An X-ray detector of about 14 kg with its covers turns under this plate, in any attitude, which puts some 20 N m on the plate's joint with an upright slide, 12 mm thick, that stands on it with its rear face 85 mm behind the turning axis. On the underside sits a bearing ring of 120 mm with eight M5 screws on a 105 mm circle, whose turning inner part has 8.5 mm screw heads on a 65 mm circle reaching 5 mm up into the plate. A gearmotor on top, 72 mm to one side of the axis, passes a 16.8 mm nose through and has M3 screws at 19 × 35.5 mm, the long side radial; the covers leave a radius of 100 mm in front and 204 mm of width behind; 150 a year.

Ring, motor and slide all meet on flat faces, so I laser-cut the plate from 12 mm 6061 and anodise it. The thickness gives the ring's M5 screws 10 mm of thread.

The central hole is 86 mm. The turning screw heads reach 73.5 mm, so they clear it by 6 mm, and 7 mm of metal remains between the hole and the ring's threads.

A plain disc of 186 mm would carry the ring, but the motor's outer M3 threads would lie about 1 mm from its edge. I therefore add a rectangle 192 mm wide, which gives those screws about 6 mm from centre to edge. It also forms the straight rear edge under the slide.

Three M6 screws go up into the slide, 36 mm apart. With 6 mm from screw to edge, 20 N m pulls about 1.1 kN on each, which an M6 bears easily.

With the outline and the two large openings alone, the plate couldn't be screwed to anything. I therefore give it eight M5 threads on the 105 mm circle, the first 22.5° from the line square to the rear edge; four M3 threads at 19 × 35.5 mm round the motor's opening; and three 6.6 mm holes for the M6 screws, 6 mm from the rear edge, one in the middle and one 36 mm to each side. All fifteen are drilled right through from the ring's face after the laser cut, and twelve of them tapped.

CAD program (OpenSCAD, mm):

```openscad
/* Detector plate, drawn upside down: z points down, with the ring's face at z = 0 and the slide's and motor's at z = -12.
The origin lies on the turning axis, the slide toward -x and the motor toward -y. */

$fn = 96;

HEAD_RING_INNER = 65;
HEAD_RING_OUTER = 105;
HEAD_RING_COUNT = 8;
HEAD_RING_THREAD = 5;
HEAD_GEAR_MODULE = 1.5;
HEAD_GEAR_TEETH = 78;
HEAD_PINION_TEETH = 18;
HEAD_MOTOR_BOX = 28;
GUIDE_20_OVER = 30;
HEAD_PLATE_T = 12;
LIFT_FACE = -115;
DRUM_D = 210;

SLIDE_X = LIFT_FACE + GUIDE_20_OVER;

// where the gearmotor passes a plate, and its hole
HEAD_NOSE_Y = HEAD_GEAR_MODULE * (HEAD_GEAR_TEETH + HEAD_PINION_TEETH) / 2;
HEAD_NOSE_D = 0.6 * HEAD_MOTOR_BOX + 1;

eps = 1;

function about(size) = [-size / 2, size / 2];

module oblong(x, y, r) {
    hull()
        for (cx = [x[0] + r, x[1] - r], cy = [y[0] + r, y[1] - r])
            translate([cx, cy]) circle(r);
}

module plan() {
    difference() {
        union() {
            circle(93, $fn = 360);
            oblong([SLIDE_X, 22], about(192), 6);
        }
        translate([-DRUM_D, -DRUM_D]) square([DRUM_D + SLIDE_X, 2 * DRUM_D]);
        circle((HEAD_RING_INNER + 21) / 2, $fn = 240);
        translate([0, -HEAD_NOSE_Y]) circle(d = HEAD_NOSE_D);
    }
}

// A hole from the ring's face right through the plate. Threads are plain, at their major diameter.
module through(d) {
    translate([0, 0, -HEAD_PLATE_T - eps])
        cylinder(d = d, h = HEAD_PLATE_T + 2 * eps);
}

difference() {
    translate([0, 0, -HEAD_PLATE_T]) linear_extrude(HEAD_PLATE_T) plan();

    // the ring's M5
    for (k = [0 : HEAD_RING_COUNT - 1])
        rotate([0, 0, 360 / HEAD_RING_COUNT * (k + 0.5)])
            translate([HEAD_RING_OUTER / 2, 0, 0]) through(HEAD_RING_THREAD);

    // the gearmotor's M3
    for (x = about(19), y = about(35.5))
        translate([x, y - HEAD_NOSE_Y, 0]) through(3);

    // for the M6 screws that go up into the slide
    for (y = [-36, 0, 36])
        translate([SLIDE_X + 6, y, 0]) through(6.6);
}
```
